We need the fixed half of a folding joint in a drone's arm, 1,800 a year. Datum: joint centre, x outward along the arm, z up.

- Inner arm: aluminium tube, 40 mm outside, 37 inside, ending at x = -16. Eight 3.2 mm holes, at x = -57 and -26 in its top, bottom and both sides, take the tips of your screws. Rubber plugs close two 8 mm holes in your part, above and below the tube at x = -42.
- Moving half: its knuckle, 16.4 mm across and 30 high, turns about a vertical axis at y = -29 on an 8.97 mm brass sleeve. The sleeve is 45 mm long under a 14 mm flange; an M5 nut closes it below.
- Locking collar: its bore wedges a cone from x = 12 to 36, 48.6 mm across at x = 36 and widening inward at 3.5 degrees a side. You carry the half on +y, and the moving half must stop against yours when open.
- A transport clip, 12 mm thick and 40.8 high, swings 180 degrees about a vertical M4 bolt at y = 38, and needs end stops.

A rotor lifts with 172 N, 410 mm out. Two 4 mm leads and a 3 mm one pass through. It works in rain.

The joint must carry 172 x 0.41 = 70 N m and combine a tube socket, two pairs of bearing faces and half a cone. At 1,800 a year I die-cast that in A380 along the tube, with two slides for the ears, and paint it.

The socket is bored to 40.1 mm over 55 mm, with a wall of about 3.5 mm, and takes glue and eight M3 screws in its own tapped holes. An inner stop sets the tube's end and leaves a 34 mm way for the leads.

The ears stand 50 mm high overall. The knuckle has 0.3 mm of play above and below where its window is narrowest, since the cone centres it. The pivot bore is 9 mm, and a well takes most of the nut's height. Pockets thin the ears to a skin of 1.7 to 2 mm between their ribs.

The half cone ends in a flat that leans 2 degrees; this is the open stop. A small rib stops the clip at both ends of its swing.

The model, in CadQuery:

```python
"""Hinge base."""

import math
import cadquery as cq

TUBE_D = 40
DRAFT = 1  # degrees, on the casting
PIVOT_Y = -29
PIVOT_D = 9
KNUCKLE_D = 17
KNUCKLE_H = 30
KNUCKLE_PLAY = 0.3  # over and under the knuckle, where its drafted window is narrowest; the cone centres it
PIVOT_WELL = (13, 5)
GUSSET_Y, GUSSET_H, GUSSET_RIB, GUSSET_RIB_Z = -35, KNUCKLE_H - 0.6, 2.4, 6
WINDOW_LEAN = 5  # degrees, behind the knuckle's bosses, where the die's halves shut on each other
PLUG_X = -42
PLUG_HOLE = 8
EAR_H, EAR_T, EAR_R, EAR_X, EAR_ROOT = 50, 4.5, 9.5, (-20, 12), 18.5
EAR_GATE_Y = -38.3  # a flat for the gate
EAR_SKIN, EAR_POCKETS = 2, [[(-16.5, 4), (9.5, 4), (6, 29), (-8.5, 29)], [(-17.5, -4), (-17.5, -31), (-11.5, -31), (-7, -20), (8.5, -20), (9.5, -4)]]
BASE_END, BASE_STOP, BASE_STOP_T, BASE_SLEEVE_D, BASE_SLEEVE_END = -71, -16, 2.5, 47, -22  # the stop is inside
BASE_SCREW_X, BASE_PAD, BASE_PAD_X = (-57, -26), 24.3, -67  # the screws' tips end within the tube's wall
SEAT_D, CABLE_BORE = 40.1, 34
CONE_X, CONE_D, CONE_SLOPE, CONE_BORE = (12, 36), 48.6, 3.5, 41.4  # diameter at the tip
SPLIT_SLOPE = 2
CLIP_Y = 38
CLIP_T = 12
CLIP_EAR_R = 7
CLIP_HOLE, CLIP_SINK = 4.2, 9  # the bolt's head lies flush
WINDOW_BACK = -KNUCKLE_D / 2 - 0.7
SIDES = (-1, 1)


def tan(degrees):
    return math.tan(math.radians(degrees))


def outline(points, plane="XY", offset=0):
    """A closed outline on that plane."""
    return cq.Workplane(plane).workplane(offset=offset).polyline(points).close()


def turned(points):
    """The outline (x, radius) turned about x."""
    return outline(points).revolve(360, (0, 0, 0), (1, 0, 0))


def cone_r(x):
    """Radius of the locking cone, of which this part and the moving half each carry one half."""
    return CONE_D / 2 + (CONE_X[1] - x) * tan(CONE_SLOPE)


def split_y(x):
    """The plane between the half cones, which is the fold's open stop."""
    return (x - sum(CONE_X) / 2) * tan(SPLIT_SLOPE)


def draft_wedge(half, reach, widen, plane="XZ"):
    """A slab along y, half high each way at x = 0, that widens or narrows with the draft toward both ends."""
    end = half + widen * reach * tan(DRAFT)
    return outline([(-reach, -end), (0, -half), (reach, -end), (reach, end), (0, half), (-reach, end)], plane, -60).extrude(120)


def base_window():
    """The gap for the moving half's knuckle; behind the bosses it narrows to the gusset's wall."""
    back, half, wide = WINDOW_BACK, KNUCKLE_H / 2 + KNUCKLE_PLAY, GUSSET_H / 2 - WINDOW_BACK * tan(WINDOW_LEAN)
    ramps = (
        outline([(back, GUSSET_H / 2), (0, wide), (back, wide)], "XZ")
        .extrude(45)
        .mirror("XY", union=True)
        .cut(cq.Workplane("XY", origin=(0, PIVOT_Y, 0)).cylinder(EAR_H, KNUCKLE_D / 2))
    )
    corners = [(x, s * (half + (x - back) * tan(DRAFT))) for x, s in ((back, -1), (CONE_X[0], -1), (CONE_X[0], 1), (back, 1))]
    return outline(corners, "XZ").extrude(45).cut(ramps)


def base_bore():
    start = BASE_STOP + BASE_STOP_T
    return turned([(BASE_STOP, 0), (BASE_STOP, CABLE_BORE / 2), (start, CABLE_BORE / 2 + 0.1), (start, CONE_BORE / 2 + 0.2), (CONE_X[1], CONE_BORE / 2 + 0.7), (CONE_X[1], 0)])


def base_seat():
    return turned([(BASE_END, 0), (BASE_END, SEAT_D / 2 + 0.8), (BASE_END + 0.8, SEAT_D / 2), (BASE_STOP, SEAT_D / 2), (BASE_STOP, 0)])


def base_sleeve():
    sleeve = BASE_SLEEVE_D / 2
    return turned([(BASE_END, 0), (BASE_END, sleeve), (BASE_SLEEVE_END, sleeve + 0.5), (BASE_STOP + BASE_STOP_T, cone_r(0) - 0.3), (0, cone_r(0)), (CONE_X[1], cone_r(CONE_X[1])), (CONE_X[1], 0)])


def ear_pockets():
    """Hollows in the ears' outer faces, down to a skin and the sleeve."""
    upper, lower = [
        outline(plan, "XY", EAR_H / 2 - EAR_T + EAR_SKIN).extrude(EAR_T).edges("|Z").fillet(1.5)
        for plan in EAR_POCKETS
    ]
    return upper.union(lower).mirror("XY", union=True)


def base_pivot():
    """The pivot's hole with its nut's well."""
    well, depth = PIVOT_WELL
    return (
        cq.Workplane("XY", origin=(0, PIVOT_Y, 0))
        .cylinder(EAR_H + 2, PIVOT_D / 2)
        .union(cq.Workplane(obj=cq.Solid.makeCone(well / 2 + 0.3, well / 2, depth + 1, cq.Vector(0, PIVOT_Y, -EAR_H / 2 - 1))))
    )


def hinge_base_body():
    """The fixed half of the fold before its seat and holes: sleeve, ears and half cone."""
    stop, (back, front) = CLIP_Y - CLIP_T / 2, EAR_X
    plan = [(back, -8), (back, GUSSET_Y), (0, PIVOT_Y - EAR_R + 0.2), (EAR_R, PIVOT_Y), (front, -8), (front, 8), (CLIP_EAR_R, CLIP_Y), (-CLIP_EAR_R, CLIP_Y), (back, 8)]
    web = outline([(-1.2, PIVOT_Y), (1.2, PIVOT_Y), (1.2, stop - 1), (0, stop - 0.5), (-1.2, stop - 1)], "XY", -EAR_H / 2).extrude(EAR_H)
    ears = (
        outline(plan, "XY", -EAR_H / 2)
        .extrude(EAR_H)
        .union(cq.Workplane("XY", origin=(0, PIVOT_Y, 0)).cylinder(EAR_H, EAR_R))
        .union(cq.Workplane("XY", origin=(0, CLIP_Y, 0)).cylinder(EAR_H, CLIP_EAR_R))
        .cut(cq.Workplane("XY", origin=(0, EAR_GATE_Y - 5, 0)).box(60, 10, EAR_H + 10))
        .cut(draft_wedge(EAR_H / 2 - EAR_T, -back + 1, 1).cut(draft_wedge(EAR_ROOT, -back + 1, -1, "XY")))
        .union(cq.Workplane("XY", origin=(0, PIVOT_Y, 0)).cylinder(EAR_H, KNUCKLE_D / 2))
        .union(web)
        .intersect(draft_wedge(EAR_H / 2, -back + 1, -1))
        .cut(ear_pockets())
    )

    # flat pads for the screws
    body = base_sleeve()
    length = BASE_STOP - BASE_PAD_X
    grow = length * tan(0.6 * DRAFT)
    for (w, h), (w_end, h_end) in (
        ((2 * BASE_PAD, 7), (2 * (BASE_PAD + grow), 7 + 4 * grow)),
        ((11, 2 * BASE_PAD), (11 + 4 * grow, 2 * (BASE_PAD + grow))),
    ):
        pads = (
            cq.Workplane("YZ", origin=(BASE_PAD_X, 0, 0))
            .rect(w, h)
            .workplane(offset=length)
            .rect(w_end, h_end)
            .loft(ruled=True)
        )
        body = body.union(pads)

    # stops the clip at both ends of its swing
    rib = (
        outline([(-12, 20), (11, 20), (11, stop - 0.1), (0, stop), (-12, stop - 0.1)], "XY", -1.5)
        .extrude(3)
        .intersect(draft_wedge(1.5, 13, -1))
    )

    # gusset: a wall behind the knuckle, and two ribs
    wall = (
        cq.Workplane("XY", origin=(WINDOW_BACK - GUSSET_RIB, GUSSET_Y, 0))
        .box(GUSSET_RIB, -GUSSET_Y - 19, GUSSET_H, centered=(False, False, True))
    )
    gusset_ribs = (
        cq.Workplane("ZY", origin=(WINDOW_BACK - GUSSET_RIB, 0, 0))
        .pushPoints([(s * GUSSET_RIB_Z, (GUSSET_Y - 20) / 2) for s in SIDES])
        .rect(GUSSET_RIB, -GUSSET_Y - 20)
        .extrude(WINDOW_BACK - GUSSET_RIB - back, taper=DRAFT)
    )

    other_half = outline([(front, -40), (front, split_y(front)), (CONE_X[1], split_y(CONE_X[1])), (CONE_X[1], -40)], "XY", -EAR_H).extrude(2 * EAR_H)
    return (
        body.union(ears)
        .union(rib)
        .union(wall)
        .union(gusset_ribs)
        .cut(other_half)
        .cut(base_window())
        .cut(base_bore())
    )


clip_face = cq.Workplane("XY", origin=(0, CLIP_Y, EAR_H / 2))
base = (
    hinge_base_body()
    .cut(base_seat())
    .cut(base_pivot())
    .copyWorkplane(clip_face)
    .cskHole(CLIP_HOLE, CLIP_SINK, 90, depth=EAR_H / 2)
    .copyWorkplane(clip_face)
    .hole(4)
)
for plane in ("XY", "XZ"):
    base = base.cut(cq.Workplane(plane).pushPoints([(x, 0) for x in BASE_SCREW_X]).cylinder(TUBE_D + 12, 3 / 2))
base = base.cut(cq.Workplane("XY", origin=(PLUG_X, 0, 0)).cylinder(TUBE_D + 12, PLUG_HOLE / 2))

result = base
```
